- Clamps a sliding bar in a rotary hub with one screw; loosened, the bar slides by hand.
- Datum: hub axis at y = 0; z = 0 on the hub face where the bar lies.
- Bar: a 60 degree dovetail, 16 mm wide at z = 0, narrowing up to z = 2.3, then a step 18.2 mm wide. Above z = 2.8 the bar is wider still and passes over the jaw.
- Hub: the far flank is fixed. On the jaw's side it has a flat at y = -9.5, with an M3 thread at z = -3.2, 6 mm deep.
- A fixed dial lies below, at z = -7.5.
- Load: 5 N, up to 82 mm out along the bar and square to it, so 410 N mm about the hub axis.
- 300 a year.

With one screw, the jaw must work as a lever. It touches the hub only with a heel 1.5 mm high at its lower end; above that it stands 0.3 mm clear. The screw sits between heel and lip, so tightening it presses the lip on the dovetail. By the distances, 3.3 and 4.3 mm, the lip gets about 43% of the screw's force.

The jaw is 19.5 mm long. To keep the bar from rocking, the lip must press with 410 / 9.75 = 42 N, so the screw needs about 100 N, which is little for an M3.

The lip follows the 60 degree flank from z = 0.2 to 2.1, which keeps it off the hub's face and 0.2 mm under the bar's step. The underside clears the dial by 0.3 mm. The section is the same all along, so it is milled from 6061-T6 as one profile, with a 3.4 mm cross hole and a 1.4 mm bevel outside.

CAD program (CadQuery, mm):

```python
"""Dovetail jaw. It stands on its heel, clear of the hub, so that the screw presses its lip on the dovetail.

The hub face where the bar lies, z = 0 in the brief, is at z = DOVE_Z = 22.7 here."""

from math import radians, tan
import cadquery as cq

CLEAR = {2: 2.4, 2.5: 2.9, 3: 3.4}
GATE_T = 11.7
DIAL_T = 3.5
DOVE_Z = 22.7
DOVE_W = 16
DOVE_H = 2.3
DOVE_ANGLE = 60
HUB_TOP, HUB_FLAT = DOVE_Z + DOVE_H - 0.2, 9.5
JAW_L, JAW_Y, JAW_Z, JAW_HEEL, JAW_GAP, JAW_BEVEL, JAW_SCREW_Z = 19.5, 12.7, GATE_T + DIAL_T + 0.3, 1.5, 0.3, 1.4, 19.5


ledge, run = DOVE_Z + 0.2, tan(radians(90 - DOVE_ANGLE))
flank = lambda z: (-DOVE_W / 2 + (z - DOVE_Z) * run, z)
jaw = (
    cq.Workplane("YZ")
    .polyline([
        (-JAW_Y, JAW_Z),
        (-HUB_FLAT, JAW_Z),
        (-HUB_FLAT, JAW_Z + JAW_HEEL),
        (-HUB_FLAT - JAW_GAP, JAW_Z + JAW_HEEL),
        (-HUB_FLAT - JAW_GAP, ledge),
        flank(ledge),
        flank(HUB_TOP),
        (-JAW_Y + JAW_BEVEL, HUB_TOP),
        (-JAW_Y, HUB_TOP - JAW_BEVEL),
    ])
    .close()
    .extrude(JAW_L / 2, both=True)
    .faces("<Y")
    .workplane(origin=(0, -JAW_Y, JAW_SCREW_Z))
    .hole(CLEAR[3])
)

result = jaw
```
